Four switches in a handlebar assembly share one moving contact that joins rivets with 3 mm heads at 5 A. In two of them it is pushed onto rivets 11 mm apart, held at its middle by a 1.8 mm spigot on a seat 3.9 mm wide, on which it must rock. In the other two it slides, pressed at its middle by a spring of 3.6 mm diameter with about 2 N. The tighter of these changes a headlamp's beam. The feed rivet lies 4 mm to one side of the contact's middle; two outlets lie 4 mm to the other side, 7 mm apart. The contact moves 1.9 mm each way across them. It must touch both outlets half-way and clear the unused one by at least 0.8 mm at each end. Its room when sliding is 12.4 by 6.4 mm, and 2.5 mm high. With four in each assembly, 800,000 a year are needed.

A channel stamped from 0.5 mm brass C260 does both jobs. At 800,000 a year it comes from a progressive die, and is silver plated for the contact.

It is 12 mm long, which reaches past the middles of rivets 11 mm apart. The width follows from the beam switch. The outlets' heads leave 4 mm between them, so the flat underneath is 4 mm wide: half-way, the spring tips the bridge onto both. With its bends it is 6 mm wide, and after 1.9 mm of travel it clears the unused head by 0.9 mm. The bends' 1 mm outer radius lets it ride up onto a head without catching.

The flanges make it 2.2 mm high and stiffen it. Between them the spring and the 3.9 mm seat both fit. A 2 mm hole in the middle runs loosely on the spigot, so the bridge can rock. Even there about 3.4 mm² of section is left, or 1.5 A/mm².

CAD program (FreeCAD, mm):

```python
"""Bridge."""

import FreeCAD as App
import Part
from FreeCAD import Vector

BRIDGE_L, BRIDGE_W, BRIDGE_H, BRIDGE_T, BRIDGE_R, BRIDGE_HOLE = 12, 6, 2.2, 0.5, 0.5, 2


def rounded_block(width, z, radius):
    """Block centred on X and Y, standing on z, with its two long bottom edges rounded."""
    block = Part.makeBox(BRIDGE_L, width, BRIDGE_H, Vector(-BRIDGE_L / 2, -width / 2, z))
    edges = [
        e for e in block.Edges
        if abs(e.CenterOfMass.x) < 1e-6 and abs(e.CenterOfMass.z - z) < 1e-6
    ]
    return block.makeFillet(radius, edges)


channel = rounded_block(BRIDGE_W - 2 * BRIDGE_T, BRIDGE_T, BRIDGE_R)
hole = Part.makeCylinder(BRIDGE_HOLE / 2, BRIDGE_H)

bridge = rounded_block(BRIDGE_W, 0, BRIDGE_R + BRIDGE_T).cut(channel).cut(hole)

result = bridge
Part.show(result)
```
